A drilling robot carries each drill-end wheel on an upright 3 mm mild steel side plate. The overhung wheel would bend that plate. This piece stiffens it, once above and once below the drive.

Measured along the robot from the end plate's outer face, and up from the wheel axis, which lies at 153 mm:
- Lower place: 45 to 42 mm below the axis, under the 3 mm end plate and the side plate's lower edge, flush with the outer faces of both. It meets the floor plate's edge at 258 mm.
- Upper place: from 40 mm above the axis, starting at the end plate's inner face (3 mm) and reaching at least 258 mm, where a 3 mm cross plate meets the side plate's outer face.
- The drive fills 30 mm above and below the axis.
- Free width in the upper place, inward from the side plate's inner face: 33 mm, up to the end plate's folded edge. The bend's inner radius takes 3 mm of that in the corner.
- Loads: 1,000 N upward at the wheel, 110 mm outside the plate, with 375 N sideways at the ground, 80 mm below the axis.
- Dusty indoor sites.
- 600 a year, one piece for both places.

The upward load gives 110 N m, and the side force acts 121 mm below the upper rib. With 85 mm between them, the lower rib takes (110,000 + 375 × 121) / 85 = 1,830 N. As a beam 258 mm long, loaded 153 mm from one end, it sees 114 N m.

Flat bar of 30 × 3 mm, lying with its width along that force, has a section modulus of 450 mm³. Alone it would see 253 MPa, over the 235 MPa yield of S235. Welded to the side plate, it gains a 15 mm strip of that as a flange, which raises the modulus to about 630 mm³ and leaves 180 MPa. Mild steel welds straight to the plates around it.

A length of 258 mm fills the lower place exactly and reaches 261 mm in the upper one, so one saw stop serves all four. It needs no holes or folds, and sawn bar is cheaper than a cut blank.

CAD program (build123d, mm):

```python
"""Axle rib. One above and one below the drive of each drill-end wheel; they lead the wheel's overhung load into the plates that cross their ends.
Drawn about its own origin: x from the middle of its width, y from its drill end, z from its underside."""

from build123d import *

PLATE = 3
AXLE_RIB_L = 258
LACING_W = 30
X, Y, Z = Vector(1, 0, 0), Vector(0, 1, 0), Vector(0, 0, 1)


def oblong(us, vs):
    return [(us[0], vs[0]), (us[1], vs[0]), (us[1], vs[1]), (us[0], vs[1])]


def around(middle, half):
    return middle - half, middle + half


def prism(axis, outline, start, end, mode=Mode.ADD, r=0):
    """Sketches an outline square to an axis and extrudes it from start to end."""
    low = min(start, end)
    with BuildSketch({"x": Plane.YZ.offset(low), "y": Plane.XZ.offset(-low), "z": Plane.XY.offset(low)}[axis]) as section:
        Polygon(*outline, align=None)
        if r:
            fillet(section.vertices(), r)
    extrude(section.sketch, amount=abs(end - start), dir={"x": X, "y": Y, "z": Z}[axis], mode=mode)


def block(xs, ys, zs, mode=Mode.ADD, r=0):
    prism("z", oblong(xs, ys), *zs, mode, r)


with BuildPart() as part:
    block(around(0, LACING_W / 2), (0, AXLE_RIB_L), (0, PLATE))

result = part.part
```
